Your part sits between a small air gripper and the lifting plate that carries it up and down.

Use the lower end of the lifting plate's vertical edge as datum. That edge is 10 wide and 50 high, with M4 threads, 10 deep, on its centreline at 12 and 38 up. The gripper's axis must stand 24 in front of the edge. Its body is 24 deep, 30 wide and 42 high, starting level with the datum, and has two 3.4 mm holes straight through it, 9 to each side and 25 up. The gripper hides whatever lies behind it, and it must come off without disturbing the lifting plate.

If the fingers land on a badly placed switch, the lift pushes with up to 100 N along the gripper's axis. Weight counts, since this moves with every switch. Indoor air, 40 a year.

Half the gripper's depth is 12 mm, so the space left for the mount is 24 − 12 = 12 mm. A plain plate of 6061-T6 fills it: 12 thick, as wide as the gripper at 30 mm, and 62 high.

The order of assembly settles the holes. The mount goes on first with two M4 screws, whose heads are sunk 4.5 mm so that the gripper lies flat over them. The gripper follows with long screws from its own front into two M3 threads cut through the plate. It can be changed without touching the lifting plate.

In a jam, 100 N acts 24 mm in front of the joint. Across screws 26 mm apart that is about 92 N on one of them, little for M4.

The plate runs from 14 mm below the datum to 48 above. It is milled from both sides with 2 mm corners and anodised, the threads masked.

CAD program (build123d, mm):

```python
"""Gripper mount."""

from build123d import *

RIGHT = (1, 0, 0)
LEFT = (-1, 0, 0)
BELOW = (Align.CENTER, Align.CENTER, Align.MAX)
CUT = Mode.SUBTRACT
CLEARANCE = {3: 3.4, 4: 4.5, 5: 5.5, 6: 6.6, 8: 9.0}
COUNTERBORE = {3: (6, 3), 4: (8, 4.5), 5: (10, 5.5), 6: (11, 6.5), 8: (15, 8)}


def spots(way, level, pairs):
    """Places on the face at level that looks along way; each pair gives the other two coordinates."""
    k = [abs(v) for v in way].index(1)
    return [Plane((*p[:k], level, *p[k:]), z_dir=way).location for p in pairs]


def within(outer, inner):
    """Each of the inner places, in each of the outer ones."""
    return [a * b for a in outer for b in inner]


NEST_R = 166
UPRIGHT_X = 300
UPRIGHT_T = 15
BEAM_FACE = -41
UPRIGHT_Y = BEAM_FACE - UPRIGHT_T / 2
BEAM_X = (232, 395)
SHOE_T = 12
BLOCK_H = 13
TRACK_Z = 106
CARRIAGE_Y = BEAM_FACE + BLOCK_H
CARRIAGE_TOP = 188
LIFT_X = 240
LIFT_BLOCK_Z = 158
PUSH_Z = 146
BUFFER_Y = -69
BUFFER_Z = 110
LUG_X = 243
STOP_X = 364
LIFT_PLATE_X, LIFT_PLATE_Z = (190, 264), (128, 178)
HAND_SCREWS = (140, 166)
GRIPPER_Z = 128
GRIPPER_T = 24
GRIPPER_W = 30
GRIPPER_HOLES, HAND_MOUNT_H = [(-9, 25), (9, 25)], 62
SHOE = Pos(UPRIGHT_X, UPRIGHT_Y, 0)


def drilled(places, d, depth):
    with Locations(*places):
        Cylinder(d / 2, depth, align=BELOW, mode=CUT)


def cleared(places, size, depth):
    drilled(places, CLEARANCE[size], depth)


def counterbored(places, size, depth):
    cleared(places, size, depth)
    drilled(places, *COUNTERBORE[size])


def block(x, y, z, r=0, along=Axis.Z, mode=Mode.ADD):
    """A box between pairs of coordinates (one number: that size, centred), its edges along one axis rounded."""
    x, y, z = (v if isinstance(v, tuple) else (-v / 2, v / 2) for v in (x, y, z))
    shape = Solid.make_box(x[1] - x[0], y[1] - y[0], z[1] - z[0], Plane((x[0], y[0], z[0])))
    add(shape.fillet(r, shape.edges().filter_by(along)) if r else shape, mode=mode)


AT = {"shoe": SHOE, "upright": Pos(UPRIGHT_X, BEAM_FACE, SHOE_T), "chute": Pos(UPRIGHT_X, BEAM_FACE, 0),
      "end plate": Pos(BEAM_X[0], UPRIGHT_Y, PUSH_Z), "stop": Pos(STOP_X, BUFFER_Y, BUFFER_Z), "lug": Pos(LUG_X, UPRIGHT_Y, PUSH_Z),
      "carriage": Pos(LIFT_X, CARRIAGE_Y, TRACK_Z), "mount": Pos(LIFT_X, 0, CARRIAGE_TOP), "lift plate": Pos(LIFT_X, 0, LIFT_BLOCK_Z),
      "hand mount": Pos(LIFT_PLATE_X[0], 0, GRIPPER_Z), "gripper": Pos(NEST_R, 0, GRIPPER_Z)}


def own(piece, places):
    """Places on the unloader, as the piece sees them."""
    return within([AT[piece].inverse()], places)


HAND_MOUNT_T = LIFT_PLATE_X[0] - NEST_R - GRIPPER_T / 2
HAND_HOLES = spots(LEFT, NEST_R + GRIPPER_T / 2, [(0, z) for z in HAND_SCREWS])

top = LIFT_PLATE_Z[1] - 2 - GRIPPER_Z
with BuildPart() as mount:
    block((-HAND_MOUNT_T, 0), GRIPPER_W, (top - HAND_MOUNT_H, top), r=2, along=Axis.X)
    counterbored(own("hand mount", HAND_HOLES), 4, HAND_MOUNT_T)
    drilled(spots(RIGHT, 0, GRIPPER_HOLES), 3, HAND_MOUNT_T)  # M3

result = mount.part
```
